One piece should hold down everything in a drone's camera bay. Origin mid-way along the camera's tilt axis: x along it, y to the rear, z up.

- Two silicone bushes, 5.7 across, lie in open-topped slots 5.5 wide, at x ±9.9 to ±11.6. They need a light squeeze all round, so that the camera turns without rattling.
- A servo rests in an open cradle: x -7.5 to 8.7, y 13.9 to 29.9, top at z 4.1. It could lift, or slide towards -x.
- The camera's flat cable, 0.2 thick, rises at y 7 and leaves through the deck above at y 15.5. Its movement must not reach the plug beyond.
- The belly has screw bosses with tops at z 8.8, at (-14.4, 4.5) and (13, 26).
- The camera swings up to z 8.4. The deck's underside is at z 11.5.

It is needed 50,000 times a year.

Between the swinging camera and the deck there are 3.1 mm, so the piece is a flat roof: a 1.2 mm ABS plate, 22.8 x 35 mm, lying on the bosses at z 8.8. All the holding down is done by what is moulded on it, and two screws fix the lot.

Two keys reach down into the bush slots. Their ends are hollowed to 5.5 mm, so each 5.7 mm bush is squeezed all round and has no play.

Over the servo a rib ends at z 4.1, exactly on its top. A second rib stands 0.15 mm beyond its end at x -7.5 and stops it from sliding.

The cable comes up through a 7 x 2.4 mm slot. Behind that, a low rib on top of the plate grips it against the deck before it goes on to its plug. A rib up to z 11.3 would leave 0.2 mm, the cable's own thickness, so there would be no squeeze and the cable's movement could reach the plug. The rib therefore reaches z 11.6. With the cable on it that makes 11.8, which is 0.3 mm above the deck's underside; the deck springs up by about that much and presses on the cable.

The model, in build123d:

```python
"""Camera bracket. The roof of the camera bay: it presses both bushes into their slots, holds the servo down and grips the camera's cable.

Drawn in the whole drone's coordinates: the brief's origin, mid-way along the tilt axis, lies at (0, -59, 21.5) here.
"""

import math
from build123d import *

WALL = 1.2
RIB = 1.0
DRAFT = 1.0
RIB_DRAFT = 0.6
CLEAR_D = 1.9
TILT_Y = -59
TILT_Z = 21.5
SEAM_Z = 33
BAY_HALF = 10
BUSH_D = 5.5
SADDLE = 0.5
MODULE = 0.6
GEAR_TEETH = 30
SERVO_Y = TILT_Y + MODULE * GEAR_TEETH
SERVO_W = 8.2
SERVO_XS = (-7.5, 8.7, 11.5)
BRACKET_Z, BRACKET_HALF, BRACKET_YS = 30.3, 11.4, (-65.6, -30.5)
BRACKET_SCREWS = [(-14.4, -54.5), (13, -33)]
FLEX_Y = -52
FLEX_GRIP_Y = -47.5
FLEX_SLOT, FLEX_T = (7, 2.4), 0.2
FLEX_SQUEEZE = 0.3  # the deck springs up by this much over the cable


def lean(height, angle=DRAFT):
    return abs(height) * math.tan(math.radians(angle))


def polygon(*points):
    with BuildSketch() as plan:
        Polygon(*points, align=None)
    return plan.sketch


def oblong(x0, x1, y0, y1, radius=0):
    with BuildSketch() as plan, Locations(((x0 + x1) / 2, (y0 + y1) / 2)):
        if radius:
            RectangleRounded(abs(x1 - x0), abs(y1 - y0), radius)
        else:
            Rectangle(abs(x1 - x0), abs(y1 - y0))
    return plan.sketch


def prism(plan, z_root, z_tip, draft=0.0):
    """A plan extruded from z_root to z_tip, narrowing by the draft."""
    solid = Solid.extrude(plan.face().moved(Pos(0, 0, z_root)), (0, 0, z_tip - z_root))
    sides = [face for face in solid.faces() if abs(face.normal_at().Z) < 0.5]
    return solid.draft(sides, Plane((0, 0, z_root), z_dir=(0, 0, z_tip - z_root)), draft) if draft else solid


def pin(d, z_root, z_tip, draft=0.0):
    """A boss or a core pin: d at its tip, thicker toward its root."""
    plane, height = Plane((0, 0, z_root), x_dir=(1, 0, 0), z_dir=(0, 0, z_tip - z_root)), abs(z_tip - z_root)
    return Solid.make_cone(d / 2 + lean(height, draft), d / 2, height, plane) if draft else Solid.make_cylinder(d / 2, height, plane)


def rib(start, end, z_root, z_tip, thickness=RIB):
    """A drafted rib of that thickness at its tip."""
    a, b = Vector(*start), Vector(*end)
    across = (b - a).normalized().rotate(Axis.Z, 90) * (thickness / 2 + lean(z_tip - z_root, RIB_DRAFT))
    return prism(polygon(a - across, b - across, b + across, a + across), z_root, z_tip, RIB_DRAFT)


def on_tilt_axis(solid):
    return solid.rotate(Axis.Y, 90)


front, back = BRACKET_YS
with BuildPart() as bracket:
    with BuildSketch(Plane.XY.offset(BRACKET_Z)):
        add(oblong(-BRACKET_HALF, BRACKET_HALF, front, back))
        for x, y in BRACKET_SCREWS:
            with Locations((x - math.copysign(2, x), y)):
                SlotCenterToCenter(4, 5)
            with Locations((x, y)):
                Circle(CLEAR_D / 2, mode=Mode.SUBTRACT)
        with Locations((0, FLEX_Y)):
            RectangleRounded(*FLEX_SLOT, 1, mode=Mode.SUBTRACT)
    extrude(amount=WALL)
    add(prism(oblong(-BRACKET_HALF, BRACKET_HALF, front, front + WALL), BRACKET_Z + WALL, SEAM_Z - 0.1))
    add(rib((-FLEX_SLOT[0] / 2, FLEX_GRIP_Y), (FLEX_SLOT[0] / 2, FLEX_GRIP_Y), BRACKET_Z + WALL, SEAM_Z - FLEX_T + FLEX_SQUEEZE))
    r = BUSH_D / 2
    for side in (1, -1):
        key = oblong(side * (BAY_HALF + 0.1), side * (BRACKET_HALF - 0.1), TILT_Y - r, TILT_Y + r)
        add(prism(key, BRACKET_Z, TILT_Z + r - SADDLE, RIB_DRAFT))
    with Locations((0, TILT_Y, TILT_Z)):
        add(on_tilt_axis(pin(BUSH_D, -BRACKET_HALF, BRACKET_HALF)), mode=Mode.SUBTRACT)
    add(rib((1, SERVO_Y - 3), (1, back - 1), BRACKET_Z, TILT_Z + SERVO_W / 2, WALL))
    x = SERVO_XS[0] - 0.15 - WALL / 2
    add(rib((x, SERVO_Y + 4), (x, back - 1), BRACKET_Z, TILT_Z + 1, WALL))

result = bracket.part
```
